- Hangs one suction pad from the jaw of a glass lifter; 400 a year.
- Datum: the pad's axis, which runs level, square to the glass.
- Top: welded under a 60 mm square beam whose underside is 430 mm above the datum.
- At the datum: a turned guide sleeve, 44 mm in diameter, passes right through from front to back and is welded in.
- Load, when half the pads have lost suction: 1.77 kN down, acting 80 mm in front of the arm's middle, plus a 91 N push away from the glass.
- Hose clips: one M5 screw in the middle of the left side, 310 mm up, and one on the right, 140 mm up.
- The pad is 300 mm across; the arm must not show below it.
- Indoors, painted.

What sizes this arm is the hole for the sleeve. Square tube of 60 x 60 x 3 mm has 6 mm corners, so its faces are flat over 48 mm. A 44.4 mm hole fits in that flat with a weld round it. In a 50 mm tube it would run into the corners.

Strength follows easily. The pad's load bends the arm with 1.77 kN × 80 mm = 142 Nm. At the hole, the weakest section, that gives about 31 MPa even without counting the sleeve, against 355 MPa for S355.

The tube is sawn to 525 mm: 430 mm up to the beam and 95 mm below the axis, so it ends behind the pad. The sleeve's hole goes through both faces in line. The clip holes are tapped straight into the 3 mm wall, which is enough for a hose.

The part in build123d (millimetres):

```python
"""Arm."""

import math
from build123d import *

BEAM_Z = 460
TUBE = 60
SMALL_BOX = (TUBE, TUBE, 3, 6)
ARM_TOP = BEAM_Z - TUBE / 2
ARM_END = -95
LOW_CLIP_Z = 140
HIGH_CLIP_Z = 310
SLEEVE_D = 44
SLEEVE_PLAY = 0.4


def box_section(width, height, wall, radius, plane=Plane.XY):
    with BuildSketch(plane) as section:
        RectangleRounded(width, height, radius)
        RectangleRounded(width - 2 * wall, height - 2 * wall, radius - wall, mode=Mode.SUBTRACT)
    return section.sketch


def outline(corners, plane=Plane.XY):
    """A polygon; a corner (x, y, radius) is rounded."""
    with BuildSketch(plane) as face:
        with BuildLine():
            Polyline(*[c[:2] for c in corners], close=True)
        make_face()
        for x, y, radius in (c for c in corners if len(c) == 3):
            fillet(face.vertices().sort_by_distance((x, y, 0))[0], radius)
    return face.sketch


def revolved(*corners):
    """A round piece from its half section (radius, z)."""
    with BuildPart() as piece:
        revolve(outline(corners, Plane.XZ), Axis.Z)
    return piece.part


def bore(diameter, depth, *planes, point=False):
    """Holes that run from the origins of the planes against their normals; a blind one ends in the drill's point."""
    tip = diameter / 2 / math.tan(math.radians(59)) if point else 0
    with Locations(*planes):
        add(revolved((0, 0), (0, -depth - tip), (diameter / 2, -depth), (diameter / 2, 0)), mode=Mode.SUBTRACT)


def facing(point, normal):
    return Plane(origin=point, z_dir=normal)


ARM_CLIPS = ((-1, HIGH_CLIP_Z), (1, LOW_CLIP_Z))
end = ARM_END

with BuildPart() as arm:
    extrude(box_section(*SMALL_BOX, Plane.XY.offset(end)), ARM_TOP - end)
    with Locations(Plane.XZ):
        Hole((SLEEVE_D + SLEEVE_PLAY) / 2)
    bore(5, SMALL_BOX[2], *[facing((s * TUBE / 2, 0, z), (s, 0, 0)) for s, z in ARM_CLIPS])

result = arm.part
```
